Two circuit boards and a battery hang inside a robot's base on this part, which is fixed to the inner face of the removable rear cover and slides out with it. With the origin on that face and at the underside of this part, x inward, M5 screws come through the cover at y ±70, 20 mm up; nuts on the cover start 34 mm up. Pressed M3 spacers, for 4.2 mm holes, carry one board at x 27, 84 and 141 with y −83 and −1, the other at x 86 and 146 with y 34 and 84, and the battery at x 48 with y 13 and 87. An M6 post at (158, 22) ties the harness, which may pull with 50 N. The opening is 208 mm wide. The boards are earthed through this part. 1,500 are built yearly.

One shelf and one upright flange are enough, so the part is an L with a single 90° bend. Laser cutting puts every hole in the flat sheet, and one stroke of the press brake finishes it.

The shelf is 186 × 168 mm: wide enough for both boards, and 11 mm clear of the opening on each side. The battery's spacer at y 87 sets the width: it sits 6 mm from the edge, which pressed M3 spacers need. A sheet of 184 mm would leave it 1 mm less, so the edge would bulge and grip it less. The flange is 32 mm high, which ends it below the cover's nuts. Its two 5.5 mm holes take the cover's screws.

The harness pull sets the thickness. At the bend, 50 N × 0.158 m is 7.9 Nm; a strip 186 mm wide and 1.5 mm thick has a modulus of 70 mm³, so the stress is about 113 MPa, which mild sheet bears. The inside radius equals the thickness. I choose galvanised steel because bare zinc resists rust and still conducts, so spacers and screws earth the boards without scraping off paint.

CAD program (CadQuery, mm):

```python
"""Tray."""

import cadquery as cq

CLEAR = {3: 3.4, 4: 4.5, 5: 5.5, 6: 6.6, 8: 9, 10: 11, 12: 13.5, 16: 18.5}


def grid_of(width, height, u=0, v=0):
    return [(u + a * width / 2, v + b * height / 2) for a, b in ((1, 1), (-1, 1), (-1, -1), (1, -1))]


BASE_BACK_Z = 87
TRAY_SCREWS = [(-70, -30), (70, -30)]
TRAY_T = 1.5
TRAY_W = 186  # leaves 6 mm from the battery's outer spacer to the edge
TRAY_L = 168
TRAY_FLANGE = 32
TRAY_Z = 37
MEASURING_BOARD_AT, BRAKE_BOARD_AT, BATTERY_AT, TRAY_POST = (84, -42), (116, 59), (48, 50), (158, 22)
MEASURING_BOARD_HOLES = grid_of(114, 82) + [(0, 41), (0, -41)]
BRAKE_BOARD_HOLES = grid_of(60, 50)
BATTERY_EARS = [(0, -37), (0, 37)]
TRAY_STANDOFFS = [
    (x + u, y + v)
    for (x, y), spots in (
        (MEASURING_BOARD_AT, MEASURING_BOARD_HOLES),
        (BRAKE_BOARD_AT, BRAKE_BOARD_HOLES),
        (BATTERY_AT, BATTERY_EARS),
    )
    for u, v in spots
]
TRAY_HOLES = [(4.2, TRAY_STANDOFFS), (CLEAR[6], [TRAY_POST])]
TRAY_SCREW_H = BASE_BACK_Z + TRAY_SCREWS[0][1] - TRAY_Z

t = TRAY_T
piece = (
    cq.Workplane("XZ")
    .polyline([(0, 0), (TRAY_L, 0), (TRAY_L, t), (t, t), (t, TRAY_FLANGE), (0, TRAY_FLANGE)])
    .close()
    .extrude(TRAY_W / 2, both=True)
    .edges("<X and <Z")
    .fillet(2 * t)
    .edges(cq.selectors.NearestToPointSelector((t, 0, t)))
    .fillet(t)
)

# shelf
for d, spots in TRAY_HOLES:
    piece = piece.cut(cq.Workplane("XY").pushPoints(spots).circle(d / 2).extrude(t))

# flange
piece = piece.cut(
    cq.Workplane("YZ")
    .pushPoints([(u, TRAY_SCREW_H) for u, _ in TRAY_SCREWS])
    .circle(CLEAR[5] / 2)
    .extrude(t)
)

result = piece
```
